To hold a clockwork toy to a walking pace, a toothed wheel at the end of its gear train throws a swinging pallet from side to side, and this is that wheel. From its shaft as datum, the pallet pivots 11.5 mm above and has two rounded noses that stand 6.86 mm from the shaft at mid-swing, 77.1 degrees apart; it may swing 12 degrees each way. The wheel sits on a brass pinion's hexagon spigot, 4.2 mm across flats, long enough to be riveted over 0.8 mm, turns at about 500 rpm with up to 2.3 N mm (10 N mm if a child forces the wound key), must never lock, and is needed 100,000 times a year, indoors with little oil.

The two noses must be struck in turn, so their 77.1 degrees should equal a whole number of tooth pitches and a half. Seven points have a pitch of 51.4 degrees, and one and a half of these fit exactly: when one nose is on a point, the other faces a gap.

The points are drawn to 8 mm and the roots to 5.2 mm. With all corners rounded to 0.5 mm the points end at about 7.6 mm, so they catch the noses by 0.75 mm. That is enough for a firm blow, while the sloping flanks push a nose out instead of hooking it.

Forces are small, 10 / 7.6 = about 1.3 N at a point even under a forced key. A 0.8 mm blank of DC01 steel is enough and fits the spigot. Outline and hexagon hole, 4.26 mm across flats, come from plain press tools, and tumbling smooths the edges. Free running and wear of the soft points remain to be tested.

CAD program (CadQuery, mm):

```python
"""Star wheel."""

import math
import cadquery as cq

WHEEL_T = 0.8
PINION_HEX = 4.2
STAR_TEETH, STAR_TIP, STAR_ROOT, STAR_CORNER = 7, 8, 5.2, 0.5


def polar(radius, angle):
    return (radius * math.cos(math.radians(angle)), radius * math.sin(math.radians(angle)))


def spigot_hole():
    corner_radius = (PINION_HEX / 2 + 0.03) / math.cos(math.radians(30))
    return [polar(corner_radius, 30 + 60 * k) for k in range(7)]


def star_outline():
    points = [polar((STAR_TIP, STAR_ROOT)[k % 2], 180 * k / STAR_TEETH) for k in range(2 * STAR_TEETH)]
    return cq.Sketch().polygon(points + points[:1]).vertices().fillet(STAR_CORNER).reset()


wheel = (
    cq.Workplane("XZ")
    .placeSketch(star_outline().polygon(spigot_hole(), mode="s"))
    .extrude(WHEEL_T)
)

result = wheel
```
